These sheets, stacked and bonded, form the stator core of a servo motor whose eight-pole magnet rotor, 110 mm across its bandage, turns at up to 2,000 rpm and needs 1 mm of free air all round. The core is held only by its fit in an aluminium housing with a 176.0 mm bore and an 8 mm wall, which may be heated to 150 °C for assembly and runs at up to 120 °C; at peak each sheet passes on 0.39 N m. The winding has twelve groups of two coils, one coil side to a slot, each side up to 48 wires of 1.0 mm that are drawn in through the slot's mouth, and 1,120,000 sheets are needed a year.

Over a million a year means a progressive die. The field alternates at 4 x 33.3 = 133 Hz, for which 0.5 mm M400-50A is thin enough.

Twelve groups with four coil sides each need 48 slots. The 112 mm bore gives the 1 mm of air. Each slot has a 2.2 mm mouth that lets single wires in, then widens from 4.2 mm to 6.8 mm at a radius of 78 mm. This taper keeps the teeth parallel at 3.4 mm, so no part of a tooth saturates early. Six teeth a pole make 20.4 mm; averaged over a sine that is 13 mm of flux path, and the two 10 mm yoke sections carry it easily.

The outside is 176.3 mm. At 150 °C the bore grows by 0.53 mm and the core drops in. At 120 °C, 0.1 mm of interference is left, which holds about 7 N m a sheet at a friction of 0.1.

The model, in build123d:

```python
"""Stator sheet."""

from build123d import *

STATOR_SHEET_T = 0.5
STATOR_D, STATOR_BORE, SLOTS = 176, 112, 48
STATOR_SHRINK = 0.3  # it goes into the housing at 150 C; at 120 C all through, 0.1 is left and holds about 7 N m a sheet
SLOT_MOUTH, SLOT_LIP_R, SLOT_TOP_R, SLOT_FLOOR_R, SLOT_TOP_W, SLOT_FLOOR_W = 2.2, 57, 58, 78, 4.2, 6.8
SLOT_PITCH = 360 / SLOTS


def both_sides(points):
    return [(r, -w) for r, w in points] + points[::-1]


SLOT = both_sides([(STATOR_BORE / 2 - 1, SLOT_MOUTH / 2), (SLOT_LIP_R, SLOT_MOUTH / 2), (SLOT_TOP_R, SLOT_TOP_W / 2), (SLOT_FLOOR_R, SLOT_FLOOR_W / 2)])

with BuildPart() as sheet:
    with BuildSketch():
        Circle((STATOR_D + STATOR_SHRINK) / 2)
        Circle(STATOR_BORE / 2, mode=Mode.SUBTRACT)
        with PolarLocations(0, SLOTS, SLOT_PITCH / 2):
            Polygon(*SLOT, align=None, mode=Mode.SUBTRACT)
    extrude(amount=STATOR_SHEET_T)

result = sheet.part
```
